- Holds a small camera behind the face of an indoor robot.
- Datum: the camera's axis, at the plane of its back.
- Camera: 45 g, back 36 mm across, two M3 threads at x ±12, lead leaving from the middle of the back.
- Face cover: two 9 mm bosses with M4 threads at x ±30. Their ends lie in the same plane as the camera's back.
- A display's upper edge is 29 mm below the axis.
- Fitted and removed from behind, with the face cover off the robot.
- Load: only the camera's weight and driving shocks; the view must not shift.
- 500 a year.

Boss ends and camera back share one plane, so the bracket can be a flat strip. With no fold, there is no bend angle to tilt the view.

It is 2 mm 5052 aluminium, 74 × 24 mm with R7 corners, and ends 7 mm beyond the outer holes' centres. At 24 mm wide it stays 17 mm clear of the display.

Two 4.5 mm holes take the M4 screws into the bosses, and two of 3.4 mm the camera's M3 screws. Their clearance allows a little alignment before tightening. A 12 mm hole in the middle passes the lead straight back. Between the M3 holes and this opening 4.3 mm of metal remains.

A camera of 45 g weighs 0.44 N, so strength plays no part; the thickness is for stiffness under the screw heads. The outline and five holes are one short laser cut, and tumbling takes off the burrs that could nick the lead.

The model, in FreeCAD:

```python
"""Camera bracket."""

import FreeCAD as App
import Part
from FreeCAD import Vector

CAMERA_AT = Vector(-83, 109, 0)
CAMERA_PITCH = 24
CAMERA_BOSSES = [CAMERA_AT + Vector(way * 60 / 2, 0, 0) for way in (-1, 1)]
CLEAR = {3: 3.4, 4: 4.5}
THIN = 2
UP = Vector(0, 0, 1)


def cut_holes(*patterns):
    """The round holes that a laser cuts in a flat plate, as (points, diameter)."""
    return [Part.makeCylinder(d / 2, THIN + 2, point - UP, UP) for points, d in patterns for point in points]


CAMERA_SCREWS = [Vector(way * CAMERA_PITCH / 2, 0, 0) for way in (-1, 1)]


def make_camera_bracket():
    """Holds the camera on two bosses of the face cover. Its rear face is on z = 0; the camera's back, the brief's datum, lies on z = 2."""
    holes = [at - CAMERA_AT for at in CAMERA_BOSSES]
    length, width = 2 * holes[1].x + 14, 24
    plate = Part.makeBox(length, width, THIN, Vector(-length / 2, -width / 2, 0))
    corners = [e for e in plate.Edges if e.BoundBox.ZLength > THIN / 2]
    bracket = plate.makeFillet(7, corners)
    return bracket.cut(cut_holes((holes, CLEAR[4]), (CAMERA_SCREWS, CLEAR[3]), ([Vector(0, 0, 0)], 12)))


result = make_camera_bracket()
Part.show(result)
```
